- Joins the second tube of a robot's arm to the shaft of its elbow.
- Datum: the shaft's end face and axis.
- Shaft: 45 across, bore 14 for the wiring, six M5 threads on a 30 circle, the first 30 degrees from the tube; three 5 mm dowels on a 34 circle, at 60, 180 and 300 degrees, that stand 5 out.
- The joint's cap, 82 across, stands still 3 behind the datum; the knee turns in front of it.
- Tube: 38 across, wall 1.5, square to the shaft; its axis lies 20 in front of the datum and 4 beside the shaft's axis. It starts 34 from the shaft's axis and is clamped over 24, with an M4 cross screw at 53.5.
- A wiring socket, 22 x 10, needs a place on the tube's axis, just before the tube, its mouth 23 from the shaft's axis. A hand must reach its plug, and the M5 screws.
- Torque up to 160 N m, both ways.
- Rain and mud. 300 a year.

The knee turns a corner between shaft and tube, and someone has to work inside it. I mill it from 6061 as a hollow drum, 50 across and 42 long, with a neck at right angles.

The shaft enters a recess 2 deep, which centres it and leaves 1 mm to the cap. Behind it lies a floor of 6. The three dowels carry the torque: 160 N m / 17 mm / 3 = 3.1 kN each, which bears on the floor with 3,140 / (5 x 5) = 126 MPa. The six screws clamp.

From the other end the drum is bored to 40, so screws and plug are reached from outside; a 2 mm step takes a lid.

The neck is 32 across, so it fits within the drum's length, and its foot is rounded. Bored 22 for the socket, it sees 160 N m / 2,500 mm³ = 64 MPa. A rim of 38.8 stops the tube, and a spigot of 34.7 fills it, with the cross screw's thread.

The part in build123d (millimetres):

```python
"""Knee. Link 2's end on the shaft of elbow 1, the knee's own face at z = 0; the datum, the shaft's end face, lies in the recess at z = 2."""

import math
from types import SimpleNamespace as Sizes
from build123d import *

LINK1_ANGLE, LINK2_ANGLE, LINK3_ANGLE = 27.2, 3.9, 30.8  # of the tubes, above the rearward horizontal
CLEAR = {2: 2.4, 2.5: 2.9, 3: 3.4, 4: 4.5, 5: 5.5, 8: 8.4}  # ISO 273
LEAD = 0.5  # lead-in chamfers
SLIP = 0.05
LOOSE = 0.3
SHIM_T = 0.5
LARGE_MOTOR = Sizes(d=32, length=118, shaft=8, reach=20, pilot=17, pcd=26, m=3)
MEDIUM_MOTOR = Sizes(d=26, length=85, shaft=6, reach=16, pilot=13, pcd=21, m=2.5)
SHOULDER_Z = 199
LINK1_L = 554
LINK2_L = 623
LINK1_Y = 61
LINK2_Y = 119
TUBE_WALL = 1.5
NOSE_L = 7
RECESS = 2
LID_T = 2
LARGE = Sizes(drum=82, length=56, edge=8, tube=44, offset=18, tube_z=31, neck_x=50, collar=30, cross_x=70,
              room=70, room_z=39, cap_pcd=76, cap_m=2.5, cap_z=7, main=(45, 58, 7), seal=55, far=(20, 42, 8), chamber=62,
              bore=14, stem=24, nose_pcd=30, nose_m=5, nose_tap=11.5, gear=(68, 46), gear_z=9, web=5, gear_pcd=35, gear_m=5, dowel=(5, 26), dowel_pcd=34, ratio=45,
              pinion=14.5, pinion_x=15, needles=(15, 23, 12), needles_x=35, thrust=(15, 28, 4.75), thrust_collar=3.5, tail=(12, 16, 10),
              flange=34, flange_l=18, way_r=18.7, way_d=5, reader_x=-26, motor=LARGE_MOTOR)
SMALL = Sizes(drum=58, length=44, edge=6, tube=38, offset=8, tube_z=22, neck_x=34, collar=24, cross_x=53.5,
              room=48, room_z=28, cap_pcd=52.6, cap_m=2, cap_z=7, main=(30, 42, 7), seal=37, far=(12, 28, 7), chamber=41,
              bore=8, stem=15, nose_pcd=21, nose_m=4, nose_tap=8.5, gear=(46, 29), gear_z=8, web=3, gear_pcd=22, gear_m=3, dowel=(3, 22), dowel_pcd=22, ratio=40,
              pinion=9.5, pinion_x=11, needles=(10, 14, 10), needles_x=24.5, thrust=(10, 24, 4.75), thrust_collar=2.5, tail=(10, 14, 10),
              flange=28, flange_l=16, way_r=15.6, way_d=4, reader_x=-16, motor=MEDIUM_MOTOR)
for j in (LARGE, SMALL):  # along the pinion: needle bearing, shim, thrust bearing, collar, thrust bearing, shim, and the motor's flange with the tail bearing
    j.thrust_x = [j.needles_x + j.needles[2] + SHIM_T + k * (j.thrust[2] + j.thrust_collar) for k in (0, 1)]
    j.flange_x = j.thrust_x[1] + j.thrust[2] + SHIM_T
    j.lip_z = j.room_z + j.far[2] + SHIM_T
KNEE = Sizes(d=50, length=42, edge=4, tube_z=22, offset=-4, bore=40, floor=6)  # link 2's plain end at elbow 1; its y points up
HARNESS_SOCKET = (22, 10)
KNEE_SOCKET_X = 23
BLEND_R = 3.2  # where a neck meets its drum
X, Y, Z = Vector(1, 0, 0), Vector(0, 1, 0), Vector(0, 0, 1)
CUT = Mode.SUBTRACT
UP, DOWN = (Align.CENTER, Align.CENTER, Align.MIN), (Align.CENTER, Align.CENTER, Align.MAX)


def polar(r, angle):
    return r * math.cos(math.radians(angle)), r * math.sin(math.radians(angle))


def spots(out, points):
    """Places on a face that looks along out."""
    return [Plane(p, z_dir=out).location for p in points]


def bolt_circle(pcd, count, z, out=Z, start=0, at=(0, 0)):
    return spots(out, [Vector(*at, z) + Vector(polar(pcd / 2, start + k * 360 / count)) for k in range(count)])


def drill(places, d, depth):
    with Locations(*places):
        Cylinder(d / 2, depth, align=DOWN, mode=CUT)


def seat(place, d, depth):
    """A bore with a lead-in."""
    drill([place], d, depth)
    with Locations(place):
        Cone(d / 2, d / 2 + LEAD, LEAD, align=DOWN, mode=CUT)


def outline(plane, corners):
    """A closed sketch through corners (u, v); a third number rounds that corner."""
    area = sum(a[0] * b[1] - a[1] * b[0] for a, b in zip(corners, [*corners[1:], corners[0]]))
    with BuildSketch(plane) as sketch:
        Polygon(*[c[:2] for c in corners[::1 if area > 0 else -1]], align=None)
        for u, v, r in (c for c in corners if len(c) > 2):
            fillet(sketch.vertices().sort_by_distance((u, v, 0))[0], r)
    return sketch.sketch


def section(*corners):
    """The half section of a turned piece through corners (diameter, z); a third number chamfers that corner."""
    line, points = [Vector(c[0] / 2, c[1]) for c in corners], []
    for k, (corner, here) in enumerate(zip(corners, line)):
        near = (line[k - 1], line[(k + 1) % len(line)])
        points += [here + (n - here).normalized() * corner[2] for n in near] if len(corner) > 2 else [here]
    return outline(Plane.XZ, [(p.X, p.Y) for p in points])


def nose_screws(j, floor):
    """Seats of the screws that hold the next link on a joint's shaft, in the joint's frame."""
    return bolt_circle(j.nose_pcd, 6, -NOSE_L - floor, -Z, 30)


def dowels(j, z):
    """They carry a joint's torque from its ring gear through its shaft into the next link."""
    return bolt_circle(j.dowel_pcd, 3, z, start=60)


def nose_socket(j, joint, floor):
    """Where a joint's shaft is let in, dowelled and screwed on."""
    seat(joint * Pos(0, 0, RECESS - NOSE_L), j.main[0] + SLIP, RECESS)
    drill([joint * Pos(0, 0, -NOSE_L)], j.bore, floor)
    drill([joint * p for p in nose_screws(j, floor)], CLEAR[j.nose_m], floor)
    drill([joint * p for p in dowels(j, -NOSE_L)], j.dowel[0] + SLIP, floor)


def frame(origin, x_dir, z_dir):
    return Plane(origin, x_dir, z_dir).location


def along_tube(j, x):
    """On the tube's axis in a joint's frame: z away from the joint, x toward the link's underside, or on the knee, whose y points up, toward its top."""
    return frame((x, j.offset, j.tube_z), Y, X)


def spigot(tube, start, length):
    """What a tube is clamped on, along z from the place start."""
    fit = tube - 2 * TUBE_WALL - LOOSE
    with BuildPart(mode=Mode.PRIVATE) as part:
        revolve(section((0, 0), (fit, 0), (fit, length + 2, LEAD), (0, length + 2)), Axis.Z)
    add(start * part.part)


def drum_with_neck(d, length, edge, j, tube, neck_x):
    with BuildPart() as part:
        Cylinder(d / 2, length, align=UP, rotation=(0, 0, 180))
        fillet(part.edges().sort_by(Axis.Z)[-1], edge)
        with Locations(frame((0, j.offset, j.tube_z), -Y, X)):
            Cylinder(tube / 2, neck_x, align=UP)
        on_neck = lambda p: abs(math.hypot(p.Y - j.offset, p.Z - j.tube_z) - tube / 2) < 0.01
        fillet([e for e in part.edges() if e.geom_type == GeomType.BSPLINE and on_neck(e @ 0.5)], BLEND_R)
    return part.part


def motor_x(j):
    return j.flange_x + j.flange_l


ELBOW2_SOCKET = frame((0, LINK2_Y - SMALL.tube_z, 0), X, Y)


def rise(angle):
    return Vector(math.cos(math.radians(angle)), 0, math.sin(math.radians(angle)))


def lift(z):
    return Pos(0, 0, z)


def within(frames, places):
    return [f * p for f in frames for p in places]


FLIP = Rot(180, 0, 0)
SHOULDER = Vector(0, 0, SHOULDER_Z)
ELBOW1 = SHOULDER + LINK1_L * rise(LINK1_ANGLE)
ELBOW2 = ELBOW1 - LINK2_L * rise(LINK2_ANGLE) + (SMALL.offset + KNEE.offset) * rise(LINK2_ANGLE + 90)
LINK3 = frame(ELBOW2, rise(LINK3_ANGLE), rise(LINK3_ANGLE + 90))
KNEE_AT = frame(ELBOW1 + (LINK2_Y - KNEE.tube_z) * Y, -rise(LINK2_ANGLE), Y)
LARGE.housings = [frame(SHOULDER + (LINK1_Y - LARGE.tube_z) * Y, rise(LINK1_ANGLE), Y), frame(ELBOW1 + (LINK1_Y + LARGE.tube_z) * Y, -rise(LINK1_ANGLE), -Y)]
LARGE.shafts = [frame(LARGE.housings[0].position, X, Y), KNEE_AT * lift(RECESS - NOSE_L) * FLIP]
SMALL.housings = [frame(ELBOW2 + (LINK2_Y - SMALL.tube_z) * Y, rise(LINK2_ANGLE), Y)]
SMALL.shafts = [LINK3 * ELBOW2_SOCKET]
for j in (LARGE, SMALL):
    j.pinions = within(j.housings, [along_tube(j, 0)])
    j.motors = within(j.housings, [frame((motor_x(j), j.offset, j.tube_z), Y, -X)])
    j.collars = within(j.housings, [along_tube(j, j.neck_x)])
    j.readers = within(j.housings, [Pos(j.reader_x, 0, j.lip_z + 1)])

k, j = KNEE, SMALL
end = j.neck_x + j.collar + 2
with BuildPart() as knee:
    neck, rim, back = j.tube - 6, j.tube + 0.8, j.neck_x - 1.5
    add(drum_with_neck(k.d, k.length, k.edge, k, neck, j.neck_x))
    with Locations(frame((back, k.offset, k.tube_z), -Y, X)):
        Cylinder(rim / 2, j.neck_x - back, align=UP)
    fillet([e for e in knee.edges().filter_by(GeomType.CIRCLE) if abs(e.radius - neck / 2) < 0.01 and abs(e.arc_center.X - back) < 0.01], BLEND_R)
    spigot(j.tube, along_tube(k, j.neck_x), j.collar)
    nose_socket(LARGE, Pos(0, 0, RECESS - NOSE_L) * Rot(180, 0, 0), k.floor)
    top = [Pos(0, 0, k.length)]
    drill(top, k.bore, k.length - RECESS - k.floor)
    drill(top, k.bore + 1.6, LID_T)
    drill([along_tube(k, end)], HARNESS_SOCKET[0], end - KNEE_SOCKET_X)
    drill([along_tube(k, end)], LARGE.bore, end - 8)
    drill(spots(-Y, [(j.cross_x, k.offset - j.tube / 2, k.tube_z)]), 4, j.tube / 2 - 10)

result = knee.part
```
